The hip carrier of a walking robot is a U-shaped sheet part. Its front leg hangs free and would flex under the front pivot's load. Ties are needed between that leg and a second sheet behind it, two in each hip, four a year.

- The facing surfaces of the two sheets are 33 mm apart and parallel. Both sheets are 2 mm thick.
- Each tie lies square to them, on a pair of 3.4 mm holes meant for M3 x 10 screws from outside.
- The front pivot loads the leg with about 50 N.
- A motor passes above the ties and a sensor below, so keep within 5 mm of the hole's centre line.
- The length decides whether the pivots line up.

A plain round post, held by a screw at each end, ties the sheets and sets their distance at once. It is 7 mm 6061 bar, faced on the lathe to 33 mm, so that its square ends hold the sheets parallel.

Seven millimetres leaves 2 mm of wall round an M3 thread and stays inside the free room. The screws reach 8 mm past the sheet, so each end is tapped 10 mm deep. The 2.5 mm tapping hole runs right through, which gives the taps space for chips. Both ends have a 0.3 mm chamfer round the outer rim, so no burr there holds the sheet off the face. Tapping raises a burr at the mouths of the threads too, and a sharp mouth would leave it standing on the face: both are countersunk to 3.4 mm, the size of the sheets' holes, after tapping.

The part in build123d (millimetres):

```python
"""Yoke spacer. Ties the hip carrier's front leg to the sheet behind it; M3 in both ends."""

from build123d import *

SHEET = 2
SLIM = 12
BREAK = 0.3  # chamfer round the outer rim of both ends
M3_HOLE = 3.4  # the sheets' holes, and the countersinks at the mouths of the threads
PITCH_Y = -44.5
GAP = 3.5
HOUSING_BACK = 13
HIP_GAP = 64
REAR_Y = -SLIM / 2 - SHEET  # front face of the hip frame's rear plate
FRONT_Y = REAR_Y - HIP_GAP  # rear face of the hip frame's front plate; the carrier hangs between these two
YOKE_FRONT = FRONT_Y + GAP
TIE_D, TIE_TAP, TIE_L = 7, 10, PITCH_Y + HOUSING_BACK - YOKE_FRONT - 2 * SHEET
UPRIGHT_X = 96
TORSO_W = 2 * UPRIGHT_X + SLIM
ON_FLOOR = (Align.CENTER, Align.CENTER, Align.MIN)


def drill(plane, diameter, points, depth=None):
    """Holes square to a plane: right through, or so deep behind it."""
    with BuildSketch(plane) as holes:
        with Locations(*points):
            Circle(diameter / 2)
    extrude(holes.sketch, amount=-depth if depth else TORSO_W, both=not depth, mode=Mode.SUBTRACT)


with BuildPart() as post:
    Cylinder(TIE_D / 2, TIE_L, align=ON_FLOOR)
    chamfer(post.edges().filter_by(GeomType.CIRCLE), BREAK)
    drill(Plane.XY, 2.5, [(0, 0)])
    for end in (Plane.XY.offset(TIE_L), Plane.YX):
        drill(end, 3, [(0, 0)], TIE_TAP)
    ends = post.faces().sort_by(Axis.Z)
    chamfer([end.edges().sort_by(SortBy.RADIUS)[0] for end in (ends[0], ends[-1])], (M3_HOLE - 3) / 2)  # cut after tapping

result = post.part
```
